- Task: cover the clamp that joins two links of a robot arm, keep dust and fingers off its screws, and give a smooth outside. It must come off for service without tools.
- Datum: the shoulder of the fixed link, z = 0, 118 mm across. On the robot's base, which takes one band in three, it's 121 mm across.
- The clamp is 114 mm across and reaches z = 8.8 mm.
- The next housing starts at z = 10 mm and turns relative to the fixed link.
- A loose plastic slip ring, 116 mm outside, 111 mm inside and 1 mm thick, lies at z 8.9 to 9.9 mm. The part has to keep it centred.
- To get into place, the part passes over a barrel 120 mm across.
- Surroundings: traces of grease, workshop dust, 5 to 40 °C.
- 1,500 a year.

It has to stretch over a 120 mm barrel and then grip a 114 mm clamp, so it's a closed rubber ring with no fastener. NBR stands the grease. The small profile is pressed in a simple two-part mould.

- The inside is 113.4 mm, 0.6 mm under the clamp, so the ring holds itself. Passing the barrel stretches it by 6.6 / 113.4 = 6%, which rubber takes easily.
- The outside is moulded at 118 mm, which gives a wall of 2.3 mm. Stretched on the clamp it grows to 118.6 mm, so it stands 0.3 mm proud of the link, and the 0.4 mm chamfer at that edge eases the step. On the base it lies 1.2 mm back from the edge.
- It's 9.5 mm wide and stops 0.5 mm short of the turning housing, so it doesn't rub.
- At that edge a lip 0.6 mm high and 116.2 mm inside, 116.8 mm once stretched on the clamp, goes round the slip ring and centres it to 0.4 mm. The ring stands 0.4 mm out of the lip, so the housing would touch smooth plastic before rubber.

The model, in CadQuery:

```python
"""Large band."""

import cadquery as cq

neck, clamp, seam = 118, 114, 10
BAND_GRIP = 0.6
SLIP_RING = 1
RUN_GAP = 0.5


def band_profile():
    """It covers the clamp; its lip centres the slip ring."""
    ledge, top, lip = seam - SLIP_RING - 0.1, seam - RUN_GAP, neck - 1.8
    outer, inner = neck / 2, (clamp - BAND_GRIP) / 2
    return [
        (outer - 0.4, 0), (outer, 0.4),
        (outer, top - 0.2), (outer - 0.2, top),
        (lip / 2, top), (lip / 2, ledge),
        (inner, ledge), (inner, 0),
    ]


result = (
    cq.Workplane("XZ")
    .polyline(band_profile())
    .close()
    .revolve(360, (0, 0, 0), (0, 1, 0))
)
```
